At the rear of a service robot, staff need an emergency stop button, a key switch, a charging socket and a loudspeaker in one row. This part carries them in an opening 216 mm wide and 96 high, with 14 mm corners, in a 3 mm ABS cover. The cover is curved: towards the ends of the opening it falls about 3.5 mm behind its middle. It also leans: the opening's upper edge stands about 5 mm further out than its lower one. All four units are of the 22 mm series, clamped by a nut from behind, and need a flat seat; the button's head is 40 mm across and the other fronts 29 mm. A firm press on the button puts 50 N on the part. The part should finish flush with the cover round its edge, and it gets wiped with disinfectant. 120 are made a year.

The units want a flat seat and the cover is curved, so the panel has a rim that follows the cover and a flat floor sunk about 10 mm below its middle. The recess also shelters the key and the socket. Such changing depth is easily printed in ABS, then filled and painted.

A flange 6 mm wide laps the cover from inside for bonding. The pocket measures 208 x 88 mm, and four 22.3 mm holes stand 48 mm apart, which leaves about 13 mm between the button's head and the next unit.

The floor is 4 mm thick. For a press of 50 N, take an upright strip 60 mm wide across the 88 mm pocket, less the hole: 50 × 88 / 4 / (38 × 16 / 6) = 11 MPa, which printed ABS can carry even across its layers, where it is weakest. The panel is printed on its top edge, with supports.

The model, in CadQuery:

```python
"""Service panel, modelled in its place on the robot.

The origin lies on the floor under the middle of the drive axle, +y points to the rear and +z up; the opening's middle is at x = 0, z = 850.
The trunk is the robot's body, whose rear is the cover.
"""

import math
import cadquery as cq

WALL = 3  # of the vacuum-formed shells
BOND = 0.1  # glue line; inserts are set flush with the outside in a jig, and the adhesive fills what forming has thinned
INSERT_PLAY = 0.5  # round an insert in its routed opening
FLANGE = 6  # by which an insert laps the inside of its shell
SEAM_Y = 60
SHELL_DRAFT = 1.5
# height, half width, depth behind the seam
TRUNK = [(290, 223, 170), (470, 219, 154), (600, 211, 138), (700, 202, 130),
         (800, 194, 128), (900, 192, 133), (1000, 192, 138), (1150, 192, 140)]
REAR_FULLNESS = 4
PANEL_W, PANEL_H, PANEL_CORNER, PANEL_Z, PANEL_FACE, PANEL_T = 216, 96, 14, 850, 180, 4  # service panel at the rear
CONTROLS_X, PANEL_HOLE = (72, 24, -24, -72), 22.3  # stop button, key switch, charging socket, speaker: 22 mm series


def tan(degrees):
    return math.tan(math.radians(degrees))


STATIONS = 16


def interval(values, at):
    """The index of the step in a rising list that holds a value."""
    return min(max(sum(v <= at for v in values) - 1, 0), len(values) - 2)


def eased(rows, at):
    """The values of a table between its rows, on curves that never overshoot."""
    rates = [[(v - u) / (b[0] - a[0]) for u, v in zip(a[1:], b[1:])] for a, b in zip(rows, rows[1:])]
    slopes = [rates[0], *([2 * p * q / (p + q) if p * q > 0 else 0 for p, q in zip(a, b)] for a, b in zip(rates, rates[1:])), rates[-1]]
    k = interval([r[0] for r in rows], at)
    h = rows[k + 1][0] - rows[k][0]
    t = (at - rows[k][0]) / h
    return [(1 + 2 * t) * (1 - t) ** 2 * a + t * (1 - t) ** 2 * h * p + t * t * (3 - 2 * t) * b + t * t * (t - 1) * h * q
            for a, b, p, q in zip(rows[k][1:], rows[k + 1][1:], slopes[k], slopes[k + 1])]


def quarter(half, depth):
    """A quarter of a full oval from its nose to its side, and the length run at each point."""
    turns = [k * math.pi / 400 for k in range(201)]
    rise = [max(math.cos(t), 0) ** (2 / REAR_FULLNESS) for t in turns]
    points = [((half - tan(SHELL_DRAFT) * depth * v) * math.sin(t) ** (2 / REAR_FULLNESS), depth * v) for t, v in zip(turns, rise)]
    run = [0]
    for a, b in zip(points, points[1:]):
        run.append(run[-1] + math.dist(a, b))
    return points, run


def station(points, run, half, way, inset):
    """(across, along) at that share of the way from an oval's nose to its side, moved inward by inset."""
    if way == 1:
        return half - inset, 0
    k = interval(run, way * run[-1])
    (x0, y0), (x1, y1), step = points[k], points[k + 1], run[k + 1] - run[k]
    t = (way * run[-1] - run[k]) / step
    x, y = x0 + (x1 - x0) * t + inset * (y1 - y0) / step, y0 + (y1 - y0) * t - inset * (x1 - x0) / step
    return (x if way else 0), y


def bow(points):
    """One curve from the left side round the nose to the right, from the points of its right half."""
    both = [(-x, y, z) for x, y, z in points[:0:-1]] + points
    return cq.Edge.makeSpline([cq.Vector(*p) for p in both], parameters=list(range(len(both))))


def trunk_outline(z, inset, past):
    """The rear half of an outline, closed a little past the seam."""
    half, depth = eased(TRUNK, z)
    points, run = quarter(half, depth)
    stations = [station(points, run, half, k / (2 * STATIONS), inset) for k in range(2 * STATIONS + 1)]
    curve = bow([(x, SEAM_Y + y, z) for x, y in stations])
    left_end, right_end = curve.startPoint(), curve.endPoint()
    right = right_end + cq.Vector(past * tan(SHELL_DRAFT), -past, 0)
    left = left_end + cq.Vector(-past * tan(SHELL_DRAFT), -past, 0)
    return cq.Wire.assembleEdges([
        curve,
        cq.Edge.makeLine(right_end, right),
        cq.Edge.makeLine(right, left),
        cq.Edge.makeLine(left, left_end),
    ])


def rear_form(inset=0):
    foot, top = TRUNK[0][0] - inset, TRUNK[-1][0] + inset
    outlines = [trunk_outline(foot + k * (top - foot) / 20, inset, 20 + inset) for k in range(21)]
    return cq.Workplane(obj=cq.Solid.makeLoft(outlines))


def panel_prism(grow, front, rear):
    """The panel's outline, grown all round, from y = front to y = rear."""
    return (
        cq.Workplane("XZ", origin=(0, rear, PANEL_Z))
        .rect(PANEL_W + 2 * grow, PANEL_H + 2 * grow)
        .extrude(rear - front)
        .edges("|Y")
        .fillet(PANEL_CORNER + grow)
    )


# What the insert gives up to its shell: the wall and the glue line, all round the opening
rebate = (
    panel_prism(FLANGE + 2, PANEL_FACE - PANEL_T - 2, 240)
    .cut(panel_prism(-INSERT_PLAY, PANEL_FACE - PANEL_T - 3, 241))
    .cut(rear_form(WALL + BOND))
)

controls = (
    cq.Workplane("XZ", origin=(0, PANEL_FACE, PANEL_Z))
    .pushPoints([(x, 0) for x in CONTROLS_X])
    .circle(PANEL_HOLE / 2)
    .extrude(2 * PANEL_T)
)

result = (
    panel_prism(FLANGE, PANEL_FACE - PANEL_T, 230)
    .intersect(rear_form())
    .cut(rebate)
    .cut(panel_prism(-4, PANEL_FACE, 240))
    .cut(controls)
)
```
